Please design the bolt that clamps two bicycle chainrings to their carrier. It screws into an M8 x 0.75 sleeve nut that comes from the far side.

All lengths run from the seat of your bolt's head. That seat is a counterbore 12.5 mm across and 0.5 mm deep, around a 10 mm hole. The nut's sleeve begins at 1.2 mm and its head seats at 10 mm. The nut has a screwdriver slot whose floor is at 10.4 mm, and the bolt must not enter it. The sleeve carries the drive sideways, so your part only clamps. It is tightened to 6 N·m with a 5 mm hexagon key from the outboard side, where shoes pass close by. Keep it light. It gets wet and salty. Five per crankset, 50,000 a year.

Tightening to 6 N·m pulls the bolt with about 6 / (0.2 × 0.008) = 3,750 N. The weakest section is where the key's socket runs down inside the thread: about 17 mm² is left, so 220 MPa. I choose 23MnB4 bolt steel, cold-formed, thread-rolled, hardened and nickel-plated.

The socket is 5.1 mm across flats, so a 5 mm key still enters after plating, and 4 mm deep. Below it a 4.5 mm bore goes right through and saves weight.

The shank is 10 mm long. It ends level with the seat of the nut's head, 0.4 mm short of the slot, and fills the whole 8.8 mm sleeve with thread. The head is 12 mm across and only 1.3 mm thick, with its edge rounded R0.3, so 0.8 mm stands out toward the shoe.

The part in CadQuery (millimetres):

```python
"""Ring bolt."""

import math

import cadquery as cq

BOLT_D = 8
HEAD_D = 12
HEAD_T = 1.3
HEAD_EDGE_R = 0.3
BOLT_L, BOLT_BORE, KEY, KEY_DEPTH = 10, 4.5, 5.1, 4  # the socket is ISO 4762's for a 5 mm key


def headed(head_d, head_t, shank_d, length):
    """A flat head on z = 0, with its shank below."""
    head = (
        cq.Workplane("XY")
        .circle(head_d / 2)
        .extrude(head_t)
        .faces(">Z")
        .edges()
        .fillet(HEAD_EDGE_R)
    )
    shank = cq.Workplane("XY").circle(shank_d / 2).extrude(-length)
    return head.union(shank)


socket = (
    cq.Workplane("XY", origin=(0, 0, HEAD_T))
    .polygon(6, KEY / math.cos(math.pi / 6))  # for a 5 mm hexagon key
    .extrude(-KEY_DEPTH)
)

bolt = (
    headed(HEAD_D, HEAD_T, BOLT_D, BOLT_L)
    .faces(">Z")
    .workplane()
    .hole(BOLT_BORE)
    .cut(socket)
)

result = bolt
```
